Four M10 bolts come up through a pedestal's head plate and must find a thread under a 6 mm steel table. The table's upper face has to stay whole and clean.

Datum is the joint face on the head plate. The plate has a slot 12 mm wide and 42 mm long at each bolt, and the bolt may stand anywhere along it. The bolts reach 12.5 mm above the joint face. The table's underside lies 20 mm above it.

The station's thrust, 754 N acting 112 mm above the joint, pulls on each bolt with about 220 N. Paint and weld heat come before final assembly. We use 20 a year.

A round piece between plate and table gives the thread its depth without piercing the top. I turn it from S235 bar, which welds to the table without trouble, 28 mm in diameter and 20 mm high to fill the gap.

Inside its chamfer the face is 27 mm across and spans the 12 mm slot with 7.5 mm of bearing on each side, wherever the bolt stands. It also leaves 9 mm of wall round the M10 thread.

An 8.5 mm hole runs right through. The thread is 15 mm deep, so the bolt's 12.5 mm all engage with 2.5 mm to spare; 220 N is nothing to it. It is tapped after welding, because heat and spatter would spoil a finished thread. By then the table closes the far end, so the tap stops inside the piece. Both rims have small chamfers.

The part in CadQuery (millimetres):

```python
"""Table boss."""

import cadquery as cq

THREAD = 10
CORE = 8.5
BOSS_D, BOSS_H, BOSS_THREAD = 28, 20, 15  # the bore runs right through; the welded table top then shuts it, so the tap stops inside the boss
EDGE = 0.5

result = (
    cq.Workplane("XY")
    .circle(BOSS_D / 2)
    .extrude(BOSS_H)
    .edges("%CIRCLE")
    .chamfer(EDGE)
    .faces(">Z")
    .workplane()
    .hole(CORE)
    .cut(cq.Workplane("XY").circle(THREAD / 2).extrude(BOSS_THREAD))
)
```
